- Holds a ring magnet on the back of an air piston, for position switches outside the cylinder.
- Measure z rearward from the piston's flat rear face, in mm.
- The magnet, 56 outside and 46 inside, sticks out to z 1.2. It is brittle and must not carry the screw's force.
- A rubber washer, 50 x 45.3 x 1.5, presses on the magnet and needs a gap of 1.15; it should stay on this part during assembly.
- One M8 screw with a 13 mm head, at 12 N m, passes through this part and the piston into the rod.
- The cylinder's back cover is at z 5, with a pocket for the screw head.
- Yearly need: 1,200.

The screw's force, about 7.5 kN at 12 N m, must go straight into the piston. I therefore let the holder sit metal to metal on the piston's face and leave the magnet to the washer alone.

The holder is a stepped disc, 4 mm thick, so it clears the back cover by 1 mm. Its flange is 56 mm across, like the magnet. The flange's thickness follows from the stack: 4 − 1.2 − 1.15 = 1.65 mm. The 45.8 mm spigot centres the magnet with 0.2 mm of play and stretches the washer enough to keep it on.

The hole is 8.4 mm. Under the screw head about 63 mm² is left, so the pressure is near 120 MPa, which 6061-T6 takes. Nothing slides on the part, so it is turned from bar and left without a coating.

CAD program (FreeCAD, mm):

```python
"""Magnet holder. Its z runs from its rear face, under the screw head, toward the piston, whose rear face is at 4.

The constants that end in _Z run the same way, but from the gripper's rear face.
"""

import FreeCAD as App
import Part
from FreeCAD import Vector

LEAD_IN = 0.5
EDGE_BREAK = 0.3
POCKET_Z = 41
ROD_L = 24.5
PISTON_WEB = 2
PISTON_Z = POCKET_Z - ROD_L - PISTON_WEB
MAGNET_D, MAGNET_BORE, MAGNET_H = 56, 46, 4
MAGNET_STEP = 2.8
MAGNET_Z = PISTON_Z + MAGNET_STEP - MAGNET_H
SPIGOT_D = MAGNET_BORE - 0.2
WASHER_T, WASHER_SQUEEZE = 1.5, 0.35  # 60 Shore A; it clamps the magnet even if the sheet runs thin, and takes about a tenth of the screw's preload
HOLDER_H = 4
HOLDER_Z = PISTON_Z - HOLDER_H
HOLDER_FLANGE = MAGNET_Z - WASHER_T + WASHER_SQUEEZE - HOLDER_Z
BOLT_HOLE_D = 8.4


def turned(points):
    """Revolves an outline of (radius, height) about Z."""
    outline = Part.makePolygon([Vector(x, 0, z) for x, z in points + points[:1]])
    return Part.Face(outline).revolve(Vector(0, 0, 0), Vector(0, 0, 1), 360)


r, spigot, hole, e = MAGNET_D / 2, SPIGOT_D / 2, BOLT_HOLE_D / 2, EDGE_BREAK
holder = turned([(hole + LEAD_IN, 0), (r - e, 0), (r, e), (r, HOLDER_FLANGE), (spigot, HOLDER_FLANGE), (spigot, HOLDER_H - e), (spigot - e, HOLDER_H),
                 (hole, HOLDER_H), (hole, LEAD_IN)])

result = holder
Part.show(result)
```
